At 120,000 a year, we need a guide that seats the contact spring on a pair of switch blades and limits how far they spread. The pair turns with an insulating rotor. "Out" is from the rotor's axis, "aside" from the middle plane between the blades.

- A 4 mm pin crosses the blades 29 mm out and holds the guide against the spring with up to 77 N.
- The spring is 8.5 mm across and fills the space from 6.6 to 16.6 mm aside.
- The blade's flared edges reach 7.5 mm aside. Closing spreads the pair by 0.8 mm; it must never spread by 2 mm.
- The guide must not spin on the pin. The rotor, 20 mm in radius, has a slot 24 mm wide whose side wall lies 10.3 mm aside.
- A fixed sleeve, 22 mm in radius, begins 12.3 mm aside.
- Stay within the blades' outline, 97 x 23.5 mm, and 30 mm aside.
- It works indoors, close to greased copper.

The spring sits outside the fixed sleeve, but what can stop the guide from spinning is the rotor's slot, further in and closer to the blades. So the guide is a strip bent twice: a seat, a wall and a tail.

- The seat has a 4.2 mm hole for the pin and reaches 5 mm to each side of it, enough for the 8.5 mm spring.
- The wall's inner face is 23 mm from the axis, about 1 mm clear of the sleeve.
- The tail runs in to 11 mm from the axis, so 9 mm of it lies in the rotor. It is 22 mm wide in the 24 mm slot, which keys it.
- The tail's face lies 8.8 mm aside, 1.3 mm from the flared edges. Closing uses 0.8 mm of that, and after the other 0.5 mm the tail stops the blade.

It is stamped from 1 mm stainless strip in a progressive die, with 1 mm inside radii. This steel needs no plating against rust. The seat's outer corners are cut at 45°.

The part in CadQuery (millimetres):

```python
"""Spring guide. The spring bears on z = 0; the tail is keyed in the rotor's slot and limits the blades' spread.

The origin is on the pin's axis, 29 mm out and 16.6 mm aside; X points out, and Z toward the blades.
"""

import cadquery as cq

PIN_HOLE = 4.2
CONTACT_SPRING = {"wire": 1.2, "outer": 8.5, "active_coils": 4, "free_length": 14.4, "fitted_length": 10}
GUIDE_T, GUIDE_R, GUIDE_W, GUIDE_GAP = 1, 1, 22, 2.2
GUIDE_BACK, GUIDE_TAIL, GUIDE_NOSE, GUIDE_NOSE_W = 5, 18, 5, 8  # from the pin's axis
GUIDE_H = CONTACT_SPRING["fitted_length"] - GUIDE_GAP

outer_r = GUIDE_R + GUIDE_T
guide = (
    cq.Workplane("XZ")
    .moveTo(GUIDE_NOSE, -GUIDE_T)
    .lineTo(-GUIDE_BACK - GUIDE_T + outer_r, -GUIDE_T)
    .tangentArcPoint((-outer_r, outer_r))
    .lineTo(-GUIDE_BACK - GUIDE_T, GUIDE_H - GUIDE_T - GUIDE_R)
    .tangentArcPoint((-GUIDE_R, GUIDE_R))
    .lineTo(-GUIDE_TAIL, GUIDE_H - GUIDE_T)
    .lineTo(-GUIDE_TAIL, GUIDE_H)
    .lineTo(-GUIDE_BACK - outer_r, GUIDE_H)
    .tangentArcPoint((outer_r, -outer_r))
    .lineTo(-GUIDE_BACK, GUIDE_R)
    .tangentArcPoint((GUIDE_R, -GUIDE_R))
    .lineTo(GUIDE_NOSE, 0)
    .close()
    .extrude(GUIDE_W / 2, both=True)
    .edges("|Z and >X")
    .chamfer((GUIDE_W - GUIDE_NOSE_W) / 2)
    .cut(cq.Workplane("XY").circle(PIN_HOLE / 2).extrude(-GUIDE_T))
)

result = guide
```
